- Holds a small camera on a model car's mast, so that its angle can be set by hand from 75 degrees down to 80 up.
- Datum: the tilt axis, with the camera looking level.
- Camera with its insulating sheet: 25 mm wide, from 8.5 mm below to 15.5 mm above the axis. The sheet's back lies 7.5 mm ahead of the axis. Four M2 screws on a 21 × 12.5 mm pattern, centred on the axis's height, with nuts behind.
- Mast: two ears, inner faces 34.4 mm apart. An M2 thumb screw comes through each and reaches 3 mm past its inner face. A rubber washer, 8 mm across and 0.8 mm thick, goes inside each ear and should be squeezed by 0.1 mm.
- The mast's front face is 7 mm behind the axis, and its top edge 5 mm above it.
- The camera weighs 8 g. 2,000 a year.

The load is tiny, so fits decide the shape. One piece of 2 mm aluminium 5052-H32 is laser cut and bent into a face with two ears.

The face copies the camera's 25 × 24 mm outline. Its back lies 5.5 mm ahead of the axis. When the camera looks up, the face therefore swings over the mast's top edge, and the screw ends and nuts set the limit.

The ears are 33 mm apart outside. That leaves 0.7 mm on each side for a 0.8 mm washer, which gives the 0.1 mm squeeze. The thumb screws then clamp at once, without bending the mast. At this width the bends lie wholly outside the face, so no relief cuts are needed.

Each ear ends in a 4 mm radius, matching the washer, and is tapped M2. Its 2 mm holds five threads.

The camera holes lie close to the bends, so they are drilled after bending. The pivot holes are then tapped in line.

CAD program (FreeCAD, mm):

```python
"""Tilt plate."""

import FreeCAD as App
import Part
from FreeCAD import Vector

SHEET = 2
M2_CLEAR = 2.2
CAMERA_W, CAMERA_LOW, CAMERA_HIGH = 25, -8.5, 15.5
CAMERA_HOLES = [(x, z) for x in (-10.5, 10.5) for z in (-6.25, 6.25)]  # 21 x 12.5 camera pattern
TILT_BACK, TILT_EAR_R, TILT_SCREW_D = -5.5, 4, 2
TILT_SPAN = CAMERA_W + 4 * SHEET  # the ears stand wide enough to need no reliefs


def bend(centre, first, second, length, t):
    """A right-angle bend about centre, between two outward directions."""
    axis = first.cross(second)
    middle = (first + second).normalize()
    c = centre - axis * (length / 2)
    section = Part.Wire([
        Part.Arc(c + first * (2 * t), c + middle * (2 * t), c + second * (2 * t)).toShape(),
        Part.LineSegment(c + second * (2 * t), c + second * t).toShape(),
        Part.Arc(c + second * t, c + middle * t, c + first * t).toShape(),
        Part.LineSegment(c + first * t, c + first * (2 * t)).toShape(),
    ])
    return Part.Face(section).extrude(axis * length)


def ear(start, length, radius, t, hole=0):
    """A round-ended ear along y, from its root at start to its pivot."""
    pivot = start + Vector(0, length, 0)
    down, up = Vector(0, 0, -radius), Vector(0, 0, radius)
    outline = Part.Wire([
        Part.LineSegment(start + down, pivot + down).toShape(),
        Part.Arc(pivot + down, pivot + Vector(0, radius, 0), pivot + up).toShape(),
        Part.LineSegment(pivot + up, start + up).toShape(),
        Part.LineSegment(start + up, start + down).toShape(),
    ])
    lug = Part.Face(outline).extrude(Vector(t, 0, 0))
    if hole:
        lug = lug.cut(Part.makeCylinder(hole / 2, t, pivot, Vector(1, 0, 0)))
    return lug


def camera_seat():
    seat = Part.makeBox(CAMERA_W, SHEET, CAMERA_HIGH - CAMERA_LOW,
                        Vector(-CAMERA_W / 2, TILT_BACK, CAMERA_LOW))
    seat.translate(Vector(0, -SHEET, 0))
    corners = [e for e in seat.Edges if e.BoundBox.YLength > SHEET / 2]
    seat = seat.makeFillet(1, corners)
    for x, z in CAMERA_HOLES:
        seat = seat.cut(Part.makeCylinder(M2_CLEAR / 2, SHEET, Vector(x, TILT_BACK - SHEET, z), Vector(0, 1, 0)))
    return seat


root = TILT_BACK + SHEET
corner = bend(Vector(CAMERA_W / 2, root, 0), Vector(1, 0, 0), Vector(0, -1, 0), 2 * TILT_EAR_R, SHEET)
lug = ear(Vector(TILT_SPAN / 2 - SHEET, root, 0), -root, TILT_EAR_R, SHEET, TILT_SCREW_D)  # tapped M2

sides = [corner, lug]
sides += [s.mirror(Vector(0, 0, 0), Vector(1, 0, 0)) for s in sides]
plate = camera_seat().multiFuse(sides).removeSplitter()

result = plate
Part.show(result)
```
